This piece joins a switch's handle tube to its rotor, indexes the travel and stops it. Datum: shaft axis and the end plate's inner face, outward positive. Angles and sides are given with the switch on; switching off turns the top toward the front.

- Rotor spigot: −16.2 to −4.4 mm, splined 20 over 17, six 4 mm grooves at 0, 45, 90, 180, 225 and 270° from the rear over the top.
- Inner bearing: bore 23.35, from −13.7 to −9.3; 890 N.
- Two rollers, Ø6 × 5, centred at −6.5, above and below. They rest 16.3 mm from the axis under 112 N, rising 45 N/mm, and may lift 3.2 mm.
- Plate: 0 to 2.5 mm, hole 23.2, with opposed notches of 111°, radius 16.8 centred above and 14.8 below.
- Outer bearing: bore 22.5, from 2.5 to 6.5; 1,040 N.
- Handle tube: from 7 mm, 16.5 mm deep, four inner lobes to radius 11.5, the rear one flat at 9.5; M4 cross screw from the front at 12.5.

Travel is 91° between stops, driven to either end from the middle. Torque reaches 21 Nm. Yearly: 50,000.

Lobes, wings, journal and flutes are all outlines stacked along one axis, which suits pressing and sintering at this volume. The nose is turned afterwards, the lobes hardened, and the pores oiled for the bearings.

Two lobes with a 16.5 mm crest lift the rollers by 3.2 mm. Their tops are gentle and their flanks steep, so the strongest drive comes near the ends of travel. At rest the flanks hold with 2 × 112 N × tan 32° × 16.3 mm = 2.3 Nm.

Two 20° wings in the plate's notches leave 111 − 20 = 91° of travel. Their unequal reach allows one position only. At 21 Nm they bear with about 90 MPa when both touch.

The nose is 23.2 mm and the journal 22.4 mm in diameter. The stub's lobes end flush with the journal, so it passes through the outer bearing. Its end is tapered for the tube, its rear lobe is flat, and an M4 hole takes the cross screw.

The model, in CadQuery:

```python
"""Drive cam, drawn switched on.

x = 0 is the lobes' outer face, 0.2 mm inside the end plate's inner face; +x points outward, +y to the rear, +z up.
"""

from math import cos, radians, sin, sqrt
import cadquery as cq

PITCH = 37.5
TRAVEL = 90
PLAY = 0.1
FIT, SNUG = 0.3, 0.15  # across, between pieces that slip together, and between those that locate each other
END_L = 31.25
PLATE_T = 2.5
SEAT_L = END_L - PLATE_T
PLATE_X = PITCH + SEAT_L
END_X = PITCH + END_L
RING_BORE = 22.5
RING_L = 4
DRUM_X = 12.5
SPIGOT_L = 11.8
SPLINE_D, SPLINE_ROOT, GROOVE_W = 20, 17, 4
CAM_R, CREST, CAM_L, CAM_ROUND = 14, 16.5, 8.85, 3
TOP_R, TOP_OFFSET, FLANK_R, FLANK_ANGLE = 17, 2.2, 10, 32  # a lobe's gentle top and its steep flanks
CAM_X = PLATE_X - 2 * PLAY
NOSE_D, NOSE_X, JOURNAL_D = 23.2, 15, RING_BORE - PLAY  # the nose's bore begins 12.5 mm of creepage from the live contact springs
CAM_END = PITCH + NOSE_X + 2 * PLAY - CAM_X
WING_REACH, WING_ANGLE = (CREST, 14.5), 20  # unequal, so that the cam goes in one way only
ROLLER_D = 6
ROLLER_Z = 16.3
TUBE_WALL = 2
TUBE_X = END_X + RING_L + 0.5
FLUTES = (13.5, 5.5, 4)  # reach of the lobes, their radius, radius of the hollows
FLAT_Y = 11.5
CROSS_D, CROSS_X = 4, TUBE_X + 5.5
CROSS_PILOT = 3.3
CROSS_DEPTHS = (9.5, 12)
STUB_INSET, STUB_L = TUBE_WALL + FIT / 2, 23.5
LEAD_L = 1.5
LEAD_IN = 1
LEAD_LAND = 0.15


def across(x):
    """The plane square to the shaft at x; its own axes are y and z."""
    return cq.Workplane("YZ", origin=(x, 0, 0))


def polar(r, angle):
    return r * cos(radians(angle)), r * sin(radians(angle))


def clover(reach, lobe, hollow, inset=0):
    """Four round lobes with round hollows between them."""
    side = (reach - lobe) * sin(radians(45))
    out = side + sqrt((lobe + hollow) ** 2 - side**2)
    centre = cq.Vector(reach - lobe, 0)
    p = centre + (cq.Vector(*polar(out, 45)) - centre).normalized() * (lobe - inset)
    points = [(p.x, -p.y), (reach - inset, 0), (p.x, p.y), polar(out - hollow - inset, 45), (p.y, p.x)]
    outline = cq.Workplane("XY").moveTo(*points[0])
    for quarter in range(4):
        outline = outline.threePointArc(points[1], points[2]).threePointArc(points[3], points[4])
        points = [(-y, x) for x, y in points]
    return outline.close().val()


def wings(grow, angle, turn):
    """Two opposite sectors."""
    sectors = []
    for reach, way in zip(WING_REACH, (turn, turn + 180)):
        r = reach + grow
        sectors.append(
            across(0)
            .lineTo(*polar(r, way - angle / 2))
            .threePointArc(polar(r, way), polar(r, way + angle / 2))
            .close()
            .extrude(PLATE_T)
        )
    return sectors


def spline(x, grow=0):
    """Six straight grooves and two wide teeth: the poles and the cam go together only in phase."""
    body = across(x).circle(SPLINE_D / 2 + grow).extrude(-SPIGOT_L)
    for start in (0, 180):
        grooves = (
            across(x)
            .polarArray(SPLINE_ROOT / 2 + grow + GROOVE_W / 2, start, 90, 3)
            .rect(GROOVE_W, GROOVE_W - 2 * grow)
            .extrude(-SPIGOT_L)
            .edges("|X")
            .fillet(0.5)
        )
        body = body.cut(grooves)
    return body


def cam_lobes(length):
    """Two lobes on a hub. The steep flanks work while the contacts rub, and the rollers rest on them at both stops."""
    top = (CREST - sqrt(TOP_R**2 - TOP_OFFSET**2), TOP_OFFSET)
    rest = polar(ROLLER_Z, TRAVEL / 2)
    normal = polar(FLANK_R + ROLLER_D / 2, TRAVEL / 2 + FLANK_ANGLE)
    flank = (rest[0] - normal[0], rest[1] - normal[1])
    outline = cq.Sketch().circle(2 * CREST)
    for (x, y), radius in ((top, TOP_R), (flank, FLANK_R)):
        for way in (-1, 1):
            outline = outline.push([(x, way * y)]).circle(radius, mode="i").reset()
    outline = outline.vertices("not <X").fillet(CAM_ROUND).reset()
    lobe = across(0).placeSketch(outline).extrude(length)

    rollers = across(0).polarArray(ROLLER_Z, 0, 360, 4).circle(ROLLER_D / 2 + 2 * FIT).extrude(length)
    body = across(0).circle(CAM_R).extrude(length).cut(rollers)
    for turn in (90 - TRAVEL / 2, 270 - TRAVEL / 2):
        body = body.union(lobe.rotate((0, 0, 0), (1, 0, 0), turn))
    return body


def stub_outline(inset=0):
    """The flutes by which the tube sits on the stub. Its lobes end flush with the journal."""
    flute_inset = STUB_INSET + inset
    return (
        cq.Sketch()
        .face(clover(*FLUTES, flute_inset))
        .push([(FLAT_Y - flute_inset + CREST, 0)])
        .rect(2 * CREST, 2 * CREST, mode="s")
        .reset()
        .circle(JOURNAL_D / 2 - inset, mode="i")
    )


def cam_compact():
    """From the face behind the right plate: lobes and socket toward -x; stop wings, journal and fluted stub toward +x."""
    socket = PITCH + DRUM_X + SPIGOT_L + 2 * FIT - CAM_X
    cam = cam_lobes(CAM_END).union(across(0).circle(JOURNAL_D / 2).extrude(TUBE_X - CAM_X))
    lobes = cam_lobes(PLATE_T)
    for wing in wings(PLAY, WING_ANGLE, 90 - TRAVEL / 2):
        cam = cam.union(wing.intersect(lobes))
    stub = across(0).placeSketch(stub_outline()).extrude(STUB_L - LEAD_L)
    lead = (
        across(STUB_L - LEAD_L)
        .placeSketch(stub_outline(LEAD_LAND), stub_outline(LEAD_IN).moved(cq.Location((0, 0, LEAD_L))))
        .loft()
    )
    return cam.union(stub).union(lead).cut(spline(socket, SNUG / 2))


# the nose is turned
cam = cam_compact().cut(across(-CAM_L).circle(2 * CREST).circle(NOSE_D / 2).extrude(CAM_END))

# tapped M4
for diameter, depth in zip((CROSS_D, CROSS_PILOT), CROSS_DEPTHS):
    bottom = (CROSS_X - CAM_X, depth - JOURNAL_D / 2, 0)
    cam = cam.cut(cq.Workplane("XZ", origin=bottom).circle(diameter / 2).extrude(CREST))

result = cam
```
